In a 1,000 A transfer switch the neutrals of two sources and of the load are joined permanently at one place, 300 units a year. Three cable lugs bolt on there, one with its cables leaving upward and two downward; each has a tongue 72 wide and 76 long with two M12 bolts at 44.45 pitch, the first 16 from the joint's outer edge, and nuts behind with washers of 29. The joint stands on two insulating posts, 48 across their ribs, with M10 threads 90 apart on a level line, and may have to carry the full phase current without noticeable heating.

Two lugs side by side decide the width: at 76 between centres their 72 mm tongues stand 4 apart and need 148, so I use flat copper of 150 x 10. The third lug sits in the middle of the top edge.

The height is 210. Tongues of 76 from both ends leave 58 in the middle, enough for the heads of the M10 bolts and for the posts behind, clear of the lug nuts.

Between the upper lug and a lower one the current crosses the middle, where two 11 mm holes leave (150 - 22) x 10 = 1,280 mm². At 1,000 A that is 0.8 A/mm². Between the two lower lugs it runs sideways, across the 4 mm gap. Even if it keeps to the length of the tongues it has 76 x 10 = 760 mm² there, or 1.3 A/mm². Either way the plate runs cool and helps to cool the lugs.

It is sawn from bar and drilled from one side, with no bends. The lug holes are 14.3, the usual size for this pad. Silver, 5 µm thick, keeps the bolted joints from oxidising.

The model, in build123d:

```python
"""Neutral plate."""

from build123d import *

CLEAR = {3: 3.4, 4: 4.5, 5: 5.5, 6: 6.6, 8: 9, 10: 11, 12: 13.5}
BAR_T = 10
NEMA_HOLE, NEMA_EDGE, NEMA_PITCH = 14.3, 16, 44.45  # NEMA two-hole pad
NEMA_HOLES = (NEMA_EDGE, NEMA_EDGE + NEMA_PITCH)
NEUTRAL_W = 150
NEUTRAL_H = 210
INSULATOR_PITCH = 90
NEUTRAL_LUGS = ((0, 1), (-38, -1), (38, -1))  # place across the plate, and up or down
NEUTRAL_HOLE_AT = [(u, way * (NEUTRAL_H / 2 - v)) for u, way in NEUTRAL_LUGS for v in NEMA_HOLES]

with BuildPart() as plate:
    with BuildSketch():
        Rectangle(NEUTRAL_W, NEUTRAL_H)
        with Locations(*NEUTRAL_HOLE_AT):
            Circle(NEMA_HOLE / 2, mode=Mode.SUBTRACT)
        with GridLocations(INSULATOR_PITCH, 0, 2, 1):
            Circle(CLEAR[10] / 2, mode=Mode.SUBTRACT)
    extrude(amount=BAR_T)

result = plate.part
```
